Design the shelf that carries a drone's battery. Datum: the hub axis, x forwards.

It is clamped between the ends of M3 posts at x = ±55.15, y = ±65.05. The posts go on downwards to a payload, so the shelf must also keep them square.

The battery weighs 650 g and measures 48 x 150 x 46 mm. It lies across the aircraft, centred at x = -12, on two pads of 42 x 28 x 1 mm at y = ±42. Over each pad goes a 20 mm strap, which should pull straight down at the battery's front and rear faces. At full climb without payload the battery presses with 25 N.

Payload leads drop through at x = 24 to 33, y = -12 to 0. Every gram counts. 200 a year.

The shelf is flat, lightly loaded and needed 200 times a year, so it is routed from 1.5 mm phenolic laminate, without a mould.

Ribs 6 mm wide run round the edge and along both diagonals, from post to post, and the diagonals keep the cage square. The corners are left solid as gussets. The openings between the ribs save weight, and the front one passes the payload leads.

Under each pad the sheet is left whole, as a bed from y = 25 outwards. The bed ends at x = 12, exactly at the battery's front face, so the strap turns down there. At the rear face, x = -36, it passes through a slot of 4 x 24 mm. Both sides of the strap then pull straight down, and the battery is pressed onto its pads without being dragged forwards or back.

The post holes are 3.4 mm, which gives four posts some play to line up.

The part in FreeCAD (millimetres):

```python
"""Battery deck."""

import math
import FreeCAD as App
import Part
from FreeCAD import Vector

M3_CLEAR = 3.4
PLATE_T = 1.5
RIM_SCREW_R, RIM_SCREW_SIDE = 85, 7
POST_X, POST_Y = ((RIM_SCREW_R + way * RIM_SCREW_SIDE) / math.sqrt(2) for way in (-1, 1))
DECK_EAR, DECK_WAIST, DECK_RIB, DECK_CORNER, DECK_GUSSET = 5, (52, 60), 6, 3, 14
SENSOR_X = 44
SENSOR_Y = 52
BATTERY, BATTERY_X = (48, 150, 46), -12
BATTERY_REAR = BATTERY_X - BATTERY[0] / 2
BATTERY_FRONT = BATTERY_X + BATTERY[0] / 2
BED_Y = 25
STRAP_W = 20
STRAP_Y = 42
STRAP_SLOT = (4, STRAP_W + 4)


def corners(x, y):
    return [(x, y), (-x, y), (-x, -y), (x, -y)]


def upright_edges(shape):
    return [e for e in shape.Edges if e.BoundBox.ZLength > PLATE_T / 2]


def slot(x, y, width, length):
    r, h = width / 2, (length - width) / 2
    a, b = Vector(x + r, y - h, 0), Vector(x + r, y + h, 0)
    c, d = Vector(x - r, y + h, 0), Vector(x - r, y - h, 0)
    wire = Part.Wire([
        Part.LineSegment(a, b).toShape(),
        Part.Arc(b, Vector(x, y + h + r, 0), c).toShape(),
        Part.LineSegment(c, d).toShape(),
        Part.Arc(d, Vector(x, y - h - r, 0), a).toShape(),
    ])
    return Part.Face(wire).extrude(Vector(0, 0, PLATE_T))


POST_HOLES = corners(POST_X, POST_Y)
SENSOR_HOLES = [(SENSOR_X, SENSOR_Y), (SENSOR_X, -SENSOR_Y)]
battery = True

tip_x, tip_y = POST_X + DECK_EAR, POST_Y + DECK_EAR
waists = [(0, DECK_WAIST[1]), (-DECK_WAIST[0], 0), (0, -DECK_WAIST[1]), (DECK_WAIST[0], 0)]
points = [Vector(x, y, 0) for pair in zip(corners(tip_x, tip_y), waists) for x, y in pair]
outline = Part.Face(Part.makePolygon(points + points[:1]))

ribs = []
for way in (1, -1):
    rib = Part.makeBox(4 * tip_y, DECK_RIB, PLATE_T, Vector(-2 * tip_y, -DECK_RIB / 2, 0))
    ribs.append(rib.rotated(Vector(0, 0, 0), Vector(0, 0, 1), way * math.degrees(math.atan2(POST_Y, POST_X))))
for x, y in corners(SENSOR_X, SENSOR_Y):  # gussets at the posts
    ribs.append(Part.makeCylinder(DECK_GUSSET, PLATE_T, Vector(x, y, 0)))
if battery:
    for way in (1, -1):
        corner = Vector(BATTERY_FRONT - 2 * tip_x, way * (BED_Y + tip_y / 2) - tip_y / 2, 0)
        ribs.append(Part.makeBox(2 * tip_x, tip_y, PLATE_T, corner))

inset = outline.makeOffset2D(-DECK_RIB, join=2)
openings = inset.extrude(Vector(0, 0, PLATE_T)).cut(ribs).removeSplitter()
windows = []
for window in openings.Solids:
    edges = []
    for e in upright_edges(window):
        x, y = e.CenterOfMass.x, e.CenterOfMass.y
        if min(abs(x), abs(y)) > 1 or math.hypot(x, y) < 2 * DECK_RIB:
            edges.append(e)
    windows.append(window.makeFillet(DECK_CORNER, edges))
if battery:
    for way in (1, -1):
        windows.append(slot(BATTERY_REAR - STRAP_SLOT[0] / 2, way * STRAP_Y, *STRAP_SLOT))

deck = outline.extrude(Vector(0, 0, PLATE_T))
deck = deck.makeFillet(DECK_EAR - 1, upright_edges(deck))
holes = [
    Part.makeCylinder(M3_CLEAR / 2, PLATE_T, Vector(x, y, 0))
    for x, y in POST_HOLES + ([] if battery else SENSOR_HOLES)
]
deck = deck.cut(windows + holes).removeSplitter()

result = deck
Part.show(result)
```
